Two round pods carry the tilting head of an outdoor camera, and each needs its outer side closed against fingers and grit: 2,400 closures a year. The flat seat is a 21.7 mm circle that runs on into an arm 8.5 mm wide, blended by 3.5 mm radii, and it ends 26.5 mm from the circle's centre. Two M1.4 threads lie on an 8.35 mm radius, at 135° and 315° from the arm. Inside, a loop of cable stands up to 0.5 mm above the seat, within 6 mm of the centre. In the left pod's arm, 12 to 16 mm from the centre, the cable is held by a slit silicone tube, 4.5 mm thick in a slot 3.7 to 3.9 mm deep; the closure must squeeze it down by the 0.6 to 0.8 mm that it stands proud. Every millimetre here adds to the camera's width, and hands brush the outside.

The seat gives the outline; thickness and edges are what remain to choose. At 1.2 mm the closure has just enough depth for both things that it must swallow. Screw heads sink 0.5 mm from outside and keep 0.7 mm of metal under them. From inside, a 0.6 mm recess clears the cable loop.

That recess is a 17.8 mm circle trimmed to 13.5 mm along the line of the screws. It therefore stops short of them, and the 0.7 mm under their heads stays whole. Its corners have a 3.2 mm radius, which a sturdy cutter leaves. It also ends 8.9 mm from the centre, so the arm stays flat and thick where it presses on the silicone tube.

The outer edge is rounded by 1 mm for hands. The piece ends 26.4 mm from the circle's centre, just inside the end of the seat.

Aluminium 6061-T6 sheet is taped to a plate and milled, the inside first. The same piece serves both pods, and 2,400 a year doesn't call for a die.

CAD program (CadQuery, mm):

```python
"""Pod cover."""

import math
import cadquery as cq

M14 = 1.4
M16 = 1.6
M2 = 2
CLEAR = {M14: 1.6, M16: 1.8, M2: 2.2}
SCREW_HEAD = {M14: (2, 0.5), M16: (2.4, 0.5), M2: (3, 0.6)}  # JCIS 10-70 pan heads: across, high
SINK = {M14: 2.2, M16: 2.6, M2: 3.2}  # counterbores
POD_D, YOKE_T, POD_BLEND = 21.7, 8.5, 3.5
POD_COVER_T = 1.2
POD_COVER_R = 1
POD_COVER_L = 26.4
POD_SCREW_R, POD_SCREW_ANGLE = 8.35, 135
POD_COVER_RECESS = 0.6
BASE_FLATS = 13.9
DRIVER_D = 18.6


def polar(radius, angle):
    return radius * math.cos(math.radians(angle)), radius * math.sin(math.radians(angle))


POD_SCREWS = [polar(POD_SCREW_R, POD_SCREW_ANGLE + turn) for turn in (0, 180)]


def pod_plate(length, thickness):
    """A pod and its arm, seen from the side."""
    arm = cq.Workplane("XY").box(length, YOKE_T, thickness, centered=(False, True, False))
    return (
        cq.Workplane("XY")
        .circle(POD_D / 2)
        .extrude(thickness)
        .union(arm)
        .edges("|Z")
        .edges("<X")
        .fillet(POD_BLEND)
    )


def pod_cover_recess():
    flats = cq.Workplane("XY").rect(BASE_FLATS - 0.4, POD_D).extrude(POD_COVER_RECESS)
    return (
        cq.Workplane("XY")
        .circle(DRIVER_D / 2 - 0.4)
        .extrude(POD_COVER_RECESS)
        .intersect(flats)
        .edges("|Z")
        .fillet(3.2)
        .rotate((0, 0, 0), (0, 0, 1), POD_SCREW_ANGLE)
    )


def make_pod_cover():
    return (
        pod_plate(POD_COVER_L, POD_COVER_T)
        .faces(">Z")
        .edges()
        .fillet(POD_COVER_R)
        .cut(pod_cover_recess())
        .faces(">Z")
        .workplane(origin=(0, 0, POD_COVER_T))
        .pushPoints(POD_SCREWS)
        .cboreHole(CLEAR[M14], SINK[M14], SCREW_HEAD[M14][1])
    )


result = make_pod_cover()
```
